- Front half of a robot cleaner's charging dock.
- Datum: floor, middle of the dock; x across, y up, z towards the robot.
- Rear half: meets it at z 0, outline 264 x 78 mm with round ends, y 1.5 to 127. Six 2.9 mm screws come from behind at x ±108, y 18, 66, 112; its wells for them end on this half's bosses at z 25, and the heads bear at z 22.
- Two contact bars, 184.6 x 15.6 mm with round ends, at y 42 and 68.5, slide 3 mm along z; their rear flanges stop at z 32.
- Circuit board: front face z 24, y 102; screws at x ±40, 3 mm locating holes at x ±33, infrared lamps at x ±12 and ±54. The robot must tell left beams from right.
- Dark window, 1.5 mm thick, y 79 to 125.5, flush, with six hooks.
- Top cover: lies on both halves at y 127. Four of its hooks, 6 mm wide, enter this half at x ±100, z 4 and 11.5, and catch at y 117. Its lamp window, at x 0, z 9, is lit from inside.
- Reflectors behind the dark window: 24 x 9 mm, y 85.3, x ±18 and ±56.
- Two steel plates, 170 x 24 x 3 mm, one behind the other, with 4.5 mm holes at x ±60, y 18.
- Robot's push: 5 N, towards the room's wall, against which the dock stands. 200,000 a year.

Everything that guides the robot must stay in line, so this one moulding locates lamps, reflectors and contact bars. It is an ABS tray with 3 mm walls and a floor and top of 2.4 mm, open at the seam. All openings and bosses point along z, so the mould needs no slides.

Each contact bar runs in a slot 7 mm deep, through the wall and a collar behind it. The room round the bar grows from about 0.3 mm at the inner end to 0.6 mm 4 mm further out, so the bar can tilt a little to the robot but doesn't jam. The collar's end stops the flange.

Two pegs aim the board. The 12 mm holes before the lamps stand 5 mm further out than the lamps, so their inner edges shade the beams into a left and a right zone.

The window lies in a seat 1.5 mm deep and snaps into six sleeves. Shallow pockets place the reflectors under it. Two low pegs locate the steel plates, whose weight helps to keep the dock in place. At 1.9 N for the pair they can't take the robot's 5 N push; the wall behind the dock does.

The part in FreeCAD (millimetres):

```python
"""Dock front."""

import math
import FreeCAD as App
import Part
from FreeCAD import Vector

WALL = 2.4
DRAFT = 0.6  # degrees
SLOPE = math.tan(math.radians(DRAFT))
PLAY = 0.2  # on the diameter of what is only located
PILOT = 2.3
BOSS_D = 6.4
HOOK_W = 6
TOP_Z = 82
CAP_Z = 88.5
CONTACT_Z = (42, 68.5)
DOCK_W, DOCK_D, DOCK_H, DOCK_TOP_T, FOOT_H = 264, 78, 130, 3, 1.5
PANE_Z, PANE_END, PANE_T, PANE_R = (79, 125.5), 14, 1.5, 2.5
RECESS_L = 186
RECESS_H = 17
RECESS_BEVEL = 1.2
LAMP_Y = -9
DOCK_WALL = 3
DOCK_SCREWS = [(x, z) for x in (-108, 108) for z in (18, 66, 112)]
DOCK_BOARD_Z, DOCK_BOARD_X, DOCK_BOARD_OUT, DOCK_PEG, BEACON_X = 102, 40, 24, (33, 3), (-54, -12, 12, 54)
BEACON_HOLE, BEACON_SHIFT = 12, 5  # each hole stands outward of its lamp and shades it from the middle: a left and a right zone
TARGET, TARGET_X = (24, 9, 0.2), (-56, -18, 18, 56)  # reflectors behind the window, at the laser's height: the robot backs in by their pattern
WEIGHT, WEIGHT_Z, WEIGHT_X, WEIGHT_HOLE = (170, 24, 3), 18, 60, 4.5  # two plates behind the front wall; their weight helps to keep the dock in place
SCAN_Z = (TOP_Z + CAP_Z) / 2


def frustum(x0, x1, y0, y1, z0, z1, in_x, in_y):
    """A block, true to size at z0 and drawn in by in_x and in_y on each side at z1."""
    x0, x1 = sorted((x0, x1))
    y0, y1 = sorted((y0, y1))
    ax, ay, bx, by = (0, 0, in_x, in_y) if z1 > z0 else (in_x, in_y, 0, 0)
    z0, z1 = sorted((z0, z1))
    # a wedge narrows along its y, so it is made lying down and then stood up
    wedge = Part.makeWedge(x0 + ax, z0, -y1 + ay, -y1 + by, x0 + bx,
                           x1 - ax, z1, -y0 - ay, -y0 - by, x1 - bx)
    return wedge.rotated(Vector(0, 0, 0), Vector(1, 0, 0), 90)


def rect(x0, x1, y0, y1, z0, z1, angle=DRAFT):
    """A block, true to size at z0 and drawn in by the draft angle toward z1."""
    inset = math.tan(math.radians(angle)) * abs(z1 - z0)
    return frustum(x0, x1, y0, y1, z0, z1, inset, inset)


def discs(points, d, z0, z1, angle=DRAFT):
    """Round pins, true to size at z0 and drawn in by the draft angle toward z1."""
    height = abs(z1 - z0)
    way = Vector(0, 0, 1 if z1 > z0 else -1)
    if not angle:
        return [Part.makeCylinder(d / 2, height, Vector(x, y, z0), way) for x, y in points]
    end = d / 2 - math.tan(math.radians(angle)) * height
    return [Part.makeCone(d / 2, end, height, Vector(x, y, z0), way) for x, y in points]


def slot(x, y, width, z0, z1, angle=DRAFT):
    """A slot with its end centres at -x and x, drawn in by the draft angle toward z1."""
    r = width / 2
    inset = math.tan(math.radians(angle)) * abs(z1 - z0)
    middle = frustum(-x, x, y - r, y + r, z0, z1, 0, inset)
    r0, r1 = (r, r - inset) if z1 > z0 else (r - inset, r)
    ends = []
    for side in (1, -1):
        end = Part.makeCone(r0, r1, abs(z1 - z0), Vector(0, 0, 0), Vector(0, 0, 1), 180)
        end.rotate(Vector(0, 0, 0), Vector(0, 0, 1), -90 * side)
        end.translate(Vector(side * x, y, min(z0, z1)))
        ends.append(end)
    return middle.multiFuse(ends).removeSplitter()


def pilots(points, z0, z1, d=PILOT):
    """Cored holes for thread-forming screws, with a lead-in at z0."""
    pins = []
    for x, y in points:
        pins.append(Part.makeCone(d / 2 + 0.3, d / 2, 0.4, Vector(x, y, z0)))
        pins.append(Part.makeCone(d / 2, d / 2 - SLOPE * (z1 - z0), z1 - z0 - 0.4, Vector(x, y, z0 + 0.4)))
    return pins


DOCK_TOP_Z = DOCK_H - DOCK_TOP_T
DOCK_HOOK_X, DOCK_HOOK_Y, DOCK_HOOK_GRIP = 100, (4, 11.5), 10
PANE_HOOKS, PANE_GRIP = [(x, s) for x in (-75, 0, 75) for s in (1, -1)], 10
CARRIER_FLANGE = (DOCK_D / 2 - 9, DOCK_D / 2 - 7)


def dock_form(inset):
    c, r = DOCK_W / 2 - DOCK_D / 2, DOCK_D / 2 - inset
    stadium = Part.Wire([
        Part.LineSegment(Vector(-c, 0, -r), Vector(c, 0, -r)).toShape(),
        Part.Arc(Vector(c, 0, -r), Vector(c + r, 0, 0), Vector(c, 0, r)).toShape(),
        Part.LineSegment(Vector(c, 0, r), Vector(-c, 0, r)).toShape(),
        Part.Arc(Vector(-c, 0, r), Vector(-c - r, 0, 0), Vector(-c, 0, -r)).toShape(),
    ])
    return Part.Face(stadium).extrude(Vector(0, DOCK_H, 0))


def dock_half():
    """Half of the dock's body as a tray, open toward the seam."""
    room = dock_form(DOCK_WALL).common(rect(-150, 150, FOOT_H + WALL, DOCK_TOP_Z - WALL, 0, 40))
    half = dock_form(0).common(rect(-150, 150, FOOT_H, DOCK_TOP_Z, 0, 40)).Solids[0]
    half = half.makeFillet(1.2, [e for e in half.Edges if e.BoundBox.YMax < 3 and abs(e.CenterOfMass.z) > 5])
    half = half.cut(room)
    for side in (1, -1):  # sleeves for the hooks of the top
        x0, x1 = side * (DOCK_HOOK_X - 2.6), side * DOCK_HOOK_X
        sleeve = rect(x1 + side * 0.1, x1 + side * 2.1, DOCK_TOP_Z - DOCK_HOOK_GRIP + 0.1, DOCK_TOP_Z - 1, 0, 39, -DRAFT)
        half = half.fuse(sleeve.common(dock_form(1))).removeSplitter()
        half = half.cut(rect(x0, x1 + side * 0.1, DOCK_TOP_Z - DOCK_HOOK_GRIP, DOCK_H, 0, DOCK_HOOK_Y[1] + HOOK_W / 2 + 0.2))
    return half.removeSplitter()


def recess(grow, z, z0, z1, angle=DRAFT):
    return slot(RECESS_L / 2 - RECESS_H / 2, z, RECESS_H + 2 * grow, z0, z1, angle)


def pane_band(grow):
    """The room between the window's edges, as seen from the side: its corners are round."""
    (low, high), end = PANE_Z, PANE_END - grow
    band = rect(-150, 150, low - grow, high + grow, end, 42, -DRAFT)
    corners = [e for e in band.Edges if e.BoundBox.XLength > 100 and abs(e.CenterOfMass.z - end) < 0.01]
    return band.makeFillet(PANE_R + grow, corners)


def cutout(at, size, z0, z1, grow=0):
    w, h = size[0] + 2 * grow, size[1] + 2 * grow
    box = Part.makeBox(w, h, z1 - z0, Vector(at[0] - w / 2, at[1] - h / 2, z0))
    return box.makeFillet(1, [e for e in box.Edges if e.BoundBox.ZLength > 1])


def make_dock_front():
    face = DOCK_D / 2
    board = [(s * DOCK_BOARD_X, DOCK_BOARD_Z) for s in (1, -1)]
    hooks = [(x, sum(PANE_Z) / 2 + s * 17, s) for x, s in PANE_HOOKS]
    pane_back = face - PANE_T

    inner = dock_form(2)
    pads = [boss.common(inner) for boss in discs(DOCK_SCREWS, BOSS_D, face - 14, 40, -DRAFT)]
    pads += discs(board, BOSS_D - 0.3, DOCK_BOARD_OUT, face - DOCK_WALL, -DRAFT)
    pegs = [(s * DOCK_PEG[0], DOCK_BOARD_Z) for s in (1, -1)]  # they aim the beacon
    pads += discs(pegs, DOCK_PEG[1] + 1, DOCK_BOARD_OUT, face - DOCK_WALL, -DRAFT)
    pads += discs(pegs, DOCK_PEG[1] - PLAY, DOCK_BOARD_OUT, DOCK_BOARD_OUT - 2, 0)
    for x, y, s in hooks:
        pads.append(rect(x - 5.2, x + 5.2, y - s * 4.4, y + s * 2, face - DOCK_WALL, pane_back - PANE_GRIP))
    front = dock_half().multiFuse(pads).removeSplitter()

    front = front.cut(pane_band(0.1).cut(dock_form(PANE_T)))  # seat of the window
    for x, y, s in hooks:
        front = front.cut(rect(x - 3.4, x + 3.4, y - s * 2.6, y + s * 0.15, pane_back, pane_back - PANE_GRIP))
    beacons = [(x + math.copysign(BEACON_SHIFT, x), DOCK_BOARD_Z) for x in BEACON_X]
    for hole in discs(beacons, BEACON_HOLE, face - DOCK_WALL, face, 0):
        front = front.cut(hole)
    w, h, t = TARGET
    for x in TARGET_X:
        front = front.cut(cutout((x, SCAN_Z), (w, h), face - PANE_T - t - 0.1, face, 0.2))

    weights = [(s * WEIGHT_X, WEIGHT_Z) for s in (1, -1)]
    front = front.multiFuse(discs(weights, WEIGHT_HOLE - 0.3, face - DOCK_WALL, face - DOCK_WALL - 2 * WEIGHT[2]))  # pegs that locate the weights
    for z in CONTACT_Z:  # guides of the two contact bars
        front = front.fuse(recess(1.4, z, face - DOCK_WALL, CARRIER_FLANGE[1])).removeSplitter()
        front = front.cut(recess(0, z, face, CARRIER_FLANGE[1], 3))
        front = front.cut(recess(-0.2, z, face - RECESS_BEVEL - 0.2, face + 0.1, -45))
    front = front.cut(rect(-4, 4, DOCK_TOP_Z - 4, DOCK_H, 0, 2 - LAMP_Y))  # light for the lamp window
    for pin in pilots(DOCK_SCREWS, face - 14, face - 6.4) + pilots(board, DOCK_BOARD_OUT, face - DOCK_WALL - 2):
        front = front.cut(pin)
    return front.removeSplitter()


result = make_dock_front()
Part.show(result)
```
